At each end of a turning welding table, a bracket hangs the table's frame a little below the axis. This is the bracket's upright plate. Datum: the axis.
- Faceplate behind it: 232 mm across, M12 threads at (±89.8, ±24.1), two 10 mm dowels standing out at (±93, 0).
- A shelf, 220 mm wide and 15 mm thick, joins the plate's front with its top 101 mm below the axis. Two 12 mm ribs at ±52 mm rise from it to 9 mm above the axis.
- The shelf brings up to 2.5 kN, about 105 mm in front of the plate. The drive turns it with up to 1,960 N m.
- At the undriven end, 350 A of welding current passes from plate to faceplate.
- Both ends of the table use the same plate; 800 a year.

Torque comes first. Two dowels on 186 mm share 1,960 N m at 10.5 kN each, or 134 MPa in shear, even if the screws gave no friction at all. So the plate gets two reamed 10 mm holes, a sliding fit, and four 13.5 mm holes for the M12 screws.

The shelf's load makes 2.5 kN x 0.105 m = 263 N m. On a section 220 mm wide and 20 mm thick that is 18 MPa. I want the 20 mm mainly for stiffness and because welding shelf and ribs to one side pulls the plate hollow. The seat is therefore faced, drilled and reamed once the bracket is welded, and stays bare for the current. A blank of 20 mm would leave nothing to face off: the plate would end up too thin, and the frame's seat out of place. So the blank is cut from 25 mm plate, and its back is faced down to 20 mm.

The blank is laser-cut S235, 220 mm wide like the shelf. It reaches from 116 mm below the axis, level with the shelf's underside, to 56 mm above it. That leaves 32 mm over the upper screws.

CAD program (FreeCAD, mm):

```python
"""Yoke plate."""

import math
import FreeCAD as App
import Part
from FreeCAD import Vector

CLEAR = {3: 3.4, 4: 4.5, 5: 5.5, 6: 6.6, 8: 9, 10: 11, 12: 13.5, 16: 18}  # ISO 273 medium hole, but 0.5 wider for M16
DOWEL_FIT = 0.02  # reamed that much under where it is pressed in, and over where it slips in or is bonded
ALIGN_T = 2
YOKE_W, YOKE_T, YOKE_UP, SHELF_T = 220, 20, 56, 15
FACEPLATE_PCD, FACEPLATE_HOLES = 186, 12
FRAME_DROP = 37
TUBE_H = 50
STRIP_T = 12
SHELF_Z = -FRAME_DROP - STRIP_T - TUBE_H - ALIGN_T


def ring(pcd, count, start=0.0):
    return [(pcd / 2 * math.cos(a), pcd / 2 * math.sin(a)) for a in (math.radians(start + 360 * k / count) for k in range(count))]


def holes(points, d, depth):
    return [Part.makeCylinder(d / 2, depth, Vector(x, y, 0)) for x, y in points]


def dowel_hole(points, d, through):
    """Where dowels slip in."""
    return holes(points, d + DOWEL_FIT, through)


FACEPLATE_THREADS, YOKE_DOWELS = ring(FACEPLATE_PCD, FACEPLATE_HOLES, 15), ring(FACEPLATE_PCD, 2)
YOKE_BOLTS = [(y, z) for y, z in FACEPLATE_THREADS if abs(z) < YOKE_UP - 20]

low = SHELF_Z - SHELF_T
blank = Part.makeBox(YOKE_W, YOKE_UP - low, YOKE_T, Vector(-YOKE_W / 2, low, 0))
blank = blank.makeFillet(4, [e for e in blank.Edges if e.BoundBox.ZLength > YOKE_T / 2])

cuts = holes(YOKE_BOLTS, CLEAR[12], YOKE_T) + dowel_hole(YOKE_DOWELS, 10, YOKE_T)

result = blank.cut(cuts)
Part.show(result)
```
